Carries the armature of a permanent magnet holding brake on a motor shaft.
- Datum: the hub's rear face, which meets the armature's flat spring; distances run forward.
- Shaft: 21.97 mm, with a 6 x 6 x 14 key standing 2.5 proud from 2 to 16. A 26 mm shoulder begins at 21.
- Flat spring: a ring from 37 to 55 across, with three M3 threads on a 46 circle.
- The gap to the brake is set at assembly to 0.25 mm by moving the hub, which must then stay put.
- Tools reach the hub from the side only beyond 11.
- Load: 10 Nm, and up to 960 N along the shaft. The magnet's flux must not leak into the shaft.
- Yearly need: 6,000.

The hub has to slide for setting, then hold 960 N along the shaft. A 22 mm bore gives 0.03 mm of play on the shaft, and a broached keyway takes the 10 Nm. Two M6 set screws lock it, each good for about 2,000 N. They stand 15 mm from the rear face, where a key can reach them, at 120° either side of the keyway, so they push the hub against the key's side of the shaft.

Stainless 303 keeps the magnet's flux out of the shaft and turns freely from bar.

The 55 mm flange matches the spring's outside. It is 4 thick, with three 3.4 holes on the 46 circle. Three M3 screws at about 2,200 N grip with 3 x 2,200 x 0.12 x 23 mm = 18 Nm.

The body is 34 across, so the set screws have 6 mm of wall. At 20 long, it leaves 1 mm before the shoulder for setting.

The model, in build123d:

```python
"""Brake hub."""

import math
from build123d import *

CLEARANCE = {3: 3.4, 4: 4.5, 5: 5.5}
LEAD_IN = 0.5
LEAF_CIRCLE = 46
HUB_BORE, HUB_D, HUB_L, HUB_FLANGE_D, HUB_FLANGE_T, HUB_PLAY, HUB_SCREWS = 22, 34, 20, 55, 4, 0.03, 3
SET_SCREW = 6
SET_SCREW_AT = 15
SET_SCREW_ANGLES = (120, 240)
KEY_W = 6
KEYWAY_DEPTH = 2.8


def polar(radius, degrees):
    return radius * math.cos(math.radians(degrees)), radius * math.sin(math.radians(degrees))


def chamfered(corners):
    """Corners (diameter, z) of a turned outline; a third number is that corner's chamfer."""
    points = []
    for k, (d, z, *size) in enumerate(corners):
        if not size:
            points.append((d, z))
            continue
        for other in (corners[k - 1], corners[(k + 1) % len(corners)]):
            way = Vector((other[0] - d) / 2, other[1] - z).normalized() * size[0]
            points.append((d + 2 * way.X, z + way.Y))
    return [p for p, before in zip(points, [None, *points]) if not before or math.dist(p, before) > 1e-6]


def polygon(corners, plane=Plane.XY):
    """A sketch through corners (x, y); a third number is that corner's radius."""
    with BuildSketch() as sketch:
        points = [corner[:2] for corner in corners]
        clockwise = sum(a[0] * b[1] - b[0] * a[1] for a, b in zip(points, points[1:] + points[:1])) < 0
        Polygon(*(points[::-1] if clockwise else points), align=None)
        for x, y, *radius in corners:
            if radius:
                fillet(sketch.vertices().sort_by_distance((x, y, 0))[0], radius[0])
    return plane * sketch.sketch


def turned(corners):
    """Half section of a turned shape."""
    return polygon([(d / 2, z) for d, z in chamfered(corners)], Plane.XZ)


HUB_OUTLINE = [(HUB_BORE, 0, LEAD_IN), (HUB_FLANGE_D, 0, 0.3), (HUB_FLANGE_D, HUB_FLANGE_T, 0.3), (HUB_D, HUB_FLANGE_T, 1), (HUB_D, HUB_L, LEAD_IN), (HUB_BORE, HUB_L, LEAD_IN)]
HUB_HOLES = [polar(LEAF_CIRCLE / 2, 30 + 360 / HUB_SCREWS * k) for k in range(HUB_SCREWS)]
SET_SCREW_PLACES = [Rot(0, 0, angle) * Pos((HUB_BORE - HUB_PLAY) / 2 + SET_SCREW, 0, SET_SCREW_AT) * Rot(0, 90, 0) for angle in SET_SCREW_ANGLES]

with BuildPart() as hub:
    revolve(turned(HUB_OUTLINE), Axis.Z)
    with BuildSketch():
        Rectangle(HUB_BORE / 2 + KEYWAY_DEPTH, KEY_W, align=(Align.MIN, Align.CENTER))
    extrude(amount=HUB_L, mode=Mode.SUBTRACT)
    with Locations(HUB_HOLES):
        Hole(CLEARANCE[3] / 2)
    with Locations(SET_SCREW_PLACES):
        Hole(SET_SCREW / 2, SET_SCREW + 2)

result = hub.part
```
